- Seals the underside of a lift-out filter case to the fan deck of a fume extractor, so that the fan draws only through the filter.
- Datum: centre of the deck's upper face, a flat coated sheet.
- With the lid latched, the case's flat underside stands 7 mm above the deck. It measures 386 x 190 mm and has a central opening of 300 x 124 mm, which must stay free.
- Metal guide feet on the deck begin at x ±177 and y ±79 mm.
- The latched lid passes about 400 N down through the case. Suction of up to 2,800 Pa on a clogged filter adds up to about 155 N, as it pulls only on the area inside the seal.
- It stays in place through many filter changes, in dry air with traces of solvent.
- Yearly need: 3,000.

With 400 N to spend, the width of the frame follows from the foam. Soft closed-cell EPDM gives roughly 30 kPa at 30% squeeze, so it wants about 13,300 mm². A frame of 352 x 156 mm with a 14 mm band has 13,400.

It is 10 mm thick, which the 7 mm gap squeezes by 30%. That takes up an uneven deck and still leaves some travel when a clogged filter is sucked down harder. The foam's pressure is an estimate, to be measured.

The outside stays 1 mm clear of the guide feet all round. The inside, 324 x 128 mm, clears the case's opening by 12 mm at the ends and 2 mm at the sides.

The frame is die-cut from self-adhesive sheet in one piece, so it has no joints to leak at the corners. It sticks to the deck, where a change of filter doesn't disturb it.

CAD program (CadQuery, mm):

```python
"""Bottom seal. Stuck down 1 mm inside the feet of the guides."""

import cadquery as cq

FOAM = 10
BOTTOM_SEAL_W = 14
CASE_L = 386
CASE_W = 190
GUIDE_FOOT = 13
GUIDE_X, GUIDE_Y = CASE_L / 2 - 3, CASE_W / 2 - 3  # the seated case has 1 mm of play


def pad(outer, thickness, inner=None, radius=3):
    """A die-cut rectangle, or a frame."""
    part = cq.Workplane("XY").rect(*outer).extrude(thickness).edges("|Z").fillet(radius)
    if inner:
        opening = cq.Workplane("XY").rect(*inner).extrude(thickness).edges("|Z").fillet(radius)
        part = part.cut(opening)
    return part


length = 2 * (GUIDE_X - GUIDE_FOOT - 1)
width = 2 * (GUIDE_Y - GUIDE_FOOT - 1)
band = BOTTOM_SEAL_W

result = pad((length, width), FOAM, (length - 2 * band, width - 2 * band))
```
